Please design the plate that closes the front of a prosthetic knee's fork. We need 12 a year.

Measure from the knee axis, y rearward, z up. The frame's front face is a plane 25.5 mm from the axis, its normal pointing forward and 35.5° up. At its foot it blends by a 20 mm radius into a vertical face at y −49.5. The opening is 63 mm wide and ends at z −25.8 with 5.5 mm corners.

From the point of that plane nearest the axis, M2 screws come through both cheeks 23.5 and 37.5 mm down the slope, 5 mm deep. A knee pad takes three M3 screws 22 mm apart, 18.8 mm down.

Behind the plate turn pulleys of 25.6 mm radius. A 3 mm steel cable rises to each at x ±26.3, y −25, and stands out to a radius of 26.5 mm where it lies on the pulley. A slide rises to z −22.6, reaching y −42.5 within x ±9 and y −35.5 at x ±23.5. A rubber bumper, bonded 15.7 mm down the slope, pushes downhill with up to 1 kN. Expect knocks and sweat.

The plate has to continue the frame's face, take the bumper's push and stay clear of what moves behind it. It is milled from 6061-T6 and anodised, and its lower edge is cut last, to the frame's opening.

The skin is 3 mm thick. That leaves about 1 mm to the slide's top edge at full bend; 4 mm would almost touch.

Three millimetres is too thin for screws that enter from the sides 5 mm below the face. So a rib runs down each side, 7.2 mm deep and 5.85 mm wide, with the M2 threads right through it. The ribs leave 51 mm between them for the 47 mm slide, and start 21.2 mm down the slope, where they clear the pulleys by about 2 mm and the rising cables by 0.7 mm, the tightest gap behind the plate.

There is 0.15 mm of play to the cheeks and the fork's floor. The bumper's push goes into four screws, about 250 N each, and the floor backs them up. A shallow 5 mm square window marks the face.

The model, in CadQuery:

```python
"""Kneecap plate."""

import math
import cadquery as cq

CHEEK_R = 25.5
CHEEK_IN = 31.5
KNEECAP_SLOPE, KNEECAP_BLEND = 35.5, 20
BROW_Y, BROW_Z = -49.5, -35  # the bare band under the kneecap plate
POCKET_RADIUS = 5.5
PLATE_TOP, PLATE_END, PLATE_T, PLATE_GAP = 15.7, -25.8, 3, 0.15
RIB_X, RIB_TOP, RIB_T = 25.5, 21.2, 7.2
KNEECAP_NORMAL = cq.Vector(0, -math.cos(math.radians(KNEECAP_SLOPE)), math.sin(math.radians(KNEECAP_SLOPE)))
KNEECAP = cq.Plane(KNEECAP_NORMAL * CHEEK_R, xDir=(1, 0, 0), normal=KNEECAP_NORMAL)  # tangent to the cheeks; its y runs uphill


def on_kneecap(x, down, depth=0):
    return KNEECAP.toWorldCoords((x, -down, -depth)).toTuple()


PLATE_SCREWS = [on_kneecap(0, down, 5)[1:] for down in (23.5, 37.5)]
SCREW_D = 2
PAD_HOLE_D, PAD_HOLE_SINK, PAD_HOLE_DOWN, PAD_HOLE_PITCH = 3, 3.6, 18.8, 22
KNEECAP_WINDOW = (-19, 29, 5, 0.8, 0.6)  # x, down the slope, square, corner, deep

KINK = (on_kneecap(0, 0)[1] - BROW_Y) / math.sin(math.radians(KNEECAP_SLOPE))  # down the slope to the brow

half = CHEEK_IN - PLATE_GAP
blend = KNEECAP_BLEND * math.tan(math.radians(KNEECAP_SLOPE / 2))  # from the kink to either end of its arc

# Side view of the plate and its ribs; the lower end is trimmed below
plate = (
    cq.Workplane("YZ")
    .moveTo(*on_kneecap(0, PLATE_TOP)[1:])
    .lineTo(*on_kneecap(0, KINK - blend)[1:])
    .tangentArcPoint((BROW_Y, on_kneecap(0, KINK)[2] - blend), relative=False)
    .lineTo(BROW_Y, BROW_Z)
    .lineTo(*on_kneecap(0, 50, RIB_T)[1:])
    .lineTo(*on_kneecap(0, RIB_TOP, RIB_T)[1:])
    .lineTo(*on_kneecap(0, RIB_TOP, PLATE_T)[1:])
    .lineTo(*on_kneecap(0, PLATE_TOP, PLATE_T)[1:])
    .close()
    .extrude(CHEEK_IN, both=True)
)

# Front view, with round lower corners
front = (
    cq.Workplane("XZ", origin=(0, 0, PLATE_END + PLATE_GAP + 2 * CHEEK_R))
    .rect(2 * half, 4 * CHEEK_R)
    .extrude(-2 * BROW_Y)
    .edges("|Y")
    .fillet(POCKET_RADIUS)
)
plate = plate.intersect(front)

# room for the slide, between the ribs
slide = cq.Workplane(KNEECAP).workplane(offset=-PLATE_T).rect(2 * RIB_X, 6 * CHEEK_R).extrude(-RIB_T)
plate = plate.cut(slide)

x, down, square, corner, deep = KNEECAP_WINDOW
window = cq.Sketch().rect(square, square).vertices().fillet(corner)
plate = plate.cut(cq.Workplane(KNEECAP).center(x, -down).placeSketch(window).extrude(-deep))

# side screws, through both ribs
plate = plate.cut(cq.Workplane("YZ").pushPoints(PLATE_SCREWS).circle(SCREW_D / 2).extrude(CHEEK_IN, both=True))

# knee pad holes
result = (
    plate.copyWorkplane(cq.Workplane(KNEECAP))
    .pushPoints([(k * PAD_HOLE_PITCH, -PAD_HOLE_DOWN) for k in (-1, 0, 1)])
    .cskHole(PAD_HOLE_D, PAD_HOLE_SINK, 90)
)
```
